Design the front arm of a four-rotor spraying drone. It joins a motor to the frame and carries its wires inside. Distances run inwards from the motor's axis.

- Motor saddle: 40 mm bore, from 30 to 80 mm. A 4 mm peg enters the arm from above at 49 mm.
- Two frame clamps: 40 mm bore, 12 mm wide, centred at 470 and 538 mm. An M4 key screw enters from below at 538 mm.
- A sleeve will be bonded inside each end, turned to suit the arm.
- Two 4.5 mm wires and one 2.5 mm lead pass through.
- Load: 225 N upwards at the motor's axis.
- Weight counts: it is carried on every flight.
- Wet with crop spray; 1,000 a year.

Both grips are round and in line, so a plain drawn tube does the job: 6061-T6, 40 mm outside, sawn and drilled in a jig.

The wall is 1.2 mm. At the outer clamp's face, 464 mm from the motor, bending is 225 x 0.464 = 104 N m. Even without the sleeve that gives 76 MPa, against a yield of about 240, and the motor rises 4 mm. The tube weighs 0.2 kg.

It is 520 mm long, from the saddle's outer end to 6 mm past the inner clamp. Two 4.2 mm holes each pierce one wall only: one on top, 19 mm from the outer end, for the peg, and one underneath, 12 mm from the inner end, for the key screw. Together they fix the arm's reach and keep the motor upright.

CAD program (FreeCAD, mm):

```python
"""Front arm."""

import FreeCAD as App
import Part
from FreeCAD import Vector

ARM_LENGTH = (520, 750)
ARM_D, ARM_WALL, ARM_TIP = 40, 1.2, 30
CLAMP_AT, CLAMP_SPACING = (470, 700), 68
PEG_AT = 49
PEG_HOLE = 4.2
BAY = 50
rear = False

tip = Vector(-ARM_TIP, 0, 0)
along = Vector(-1, 0, 0)
outer = Part.makeCylinder(ARM_D / 2, ARM_LENGTH[rear], tip, along)
inner = Part.makeCylinder(ARM_D / 2 - ARM_WALL, ARM_LENGTH[rear], tip, along)
# turn the seams to the side, clear of the peg holes
outer.rotate(Vector(0, 0, 0), Vector(1, 0, 0), 90)
inner.rotate(Vector(0, 0, 0), Vector(1, 0, 0), 90)
tube = outer.cut(inner)

peg_holes = [
    Part.makeCylinder(PEG_HOLE / 2, BAY, Vector(-PEG_AT, 0, 0), Vector(0, 0, 1)),
    Part.makeCylinder(PEG_HOLE / 2, BAY, Vector(-CLAMP_AT[rear] - CLAMP_SPACING, 0, 0), Vector(0, 0, -1)),
]

result = tube.cut(peg_holes)
Part.show(result)
```
